A pool cleaner rolls and scrubs on two soft rollers, and this is the outer layer of one. It goes over a foam core 71 mm across and 235 mm long, which must keep it from slipping without glue. Wheels 84 mm across turn on the same axle at 45 rpm in either direction, and the roller must touch the floor together with them. The body's underside passes 45.5 mm from the axle's centre, and the frames stand 296 mm apart. It works on tile, liner and concrete in chlorinated water; 60,000 a year.

Grip on wet tile and long life in chlorine call for EPDM rubber, moulded round a mandrel and blown off it with air.

The bore is 70.5 mm, half a millimetre less than the core, so the sleeve is stretched on and holds by its own tension. At 236 mm it covers the core's full length. The rib tips lie on 84 mm, level with the wheels, which leaves about 3.5 mm to the body.

Eighteen ribs run along the roller, each about 2.7 mm high. They are symmetrical, because the cleaner reverses and must grip alike both ways. Rounded tips and valleys shed grit and leave no sharp root to tear. Between the ribs 4 mm of rubber remains over the soft core.

CAD program (build123d, mm):

```python
"""Roller sleeve."""

import math
from build123d import *

AXLE_H = 42
WHEEL_R = AXLE_H
CORE_D, ROLLER_R, ROLLER_END, ROLLER_RIBS = 71, WHEEL_R, 118, 18


def polar(radius, degrees):
    return radius * math.cos(math.radians(degrees)), radius * math.sin(math.radians(degrees))


def moved_in(points, inset, closed=True):
    """Corners moved to the left of their way, which is inward on an anticlockwise outline."""
    spots, out = [Vector(p[0], p[1]) for p in points], []
    for k, spot in enumerate(spots):
        ways = [(b - a).normalized() for a, b, real in ((spots[k - 1], spot, k > 0), (spot, spots[(k + 1) % len(spots)], k < len(spots) - 1)) if closed or real]
        left = [Vector(-way.Y, way.X) for way in ways]
        out.append(spot + (left[0] + left[-1]) * (inset / (1 + left[0].dot(left[-1]))))
    return out


def outline(points, plane=Plane.XY, inset=0):
    """A sketch through corners (x, y, corner radius), drawn in by inset."""
    if sum(a[0] * b[1] - b[0] * a[1] for a, b in zip(points, points[1:] + points[:1])) < 0:
        points = points[::-1]
    spots, corners = moved_in(points, inset), []
    for k, spot in enumerate(spots):
        come, go = (spot - spots[k - 1]).normalized(), (spots[(k + 1) % len(spots)] - spot).normalized()
        turn = math.atan2(come.cross(go).Z, come.dot(go))
        radius = max(points[k][2] - inset * math.copysign(1, turn), 0.3) if points[k][2:] and points[k][2] else 0
        back = radius * math.tan(abs(turn) / 2)
        corners.append((spot - come * back, come, spot + go * back))
    edges = []
    for (start, come, end), following in zip(corners, corners[1:] + corners[:1]):
        if start != end:
            edges.append(Edge.make_tangent_arc(start, come, end))
        edges.append(Edge.make_line(end, following[0]))
    return plane * Face(Wire(edges))


step = 360 / ROLLER_RIBS
with BuildPart() as sleeve:
    with BuildSketch():
        add(outline([p for k in range(ROLLER_RIBS) for p in ((*polar(ROLLER_R + 1.15, k * step), 5), (*polar(ROLLER_R - 3.05, (k + 0.5) * step), 3))]))
        Circle(CORE_D / 2 - 0.25, mode=Mode.SUBTRACT)
    extrude(amount=ROLLER_END, both=True)

result = sleeve.part
```
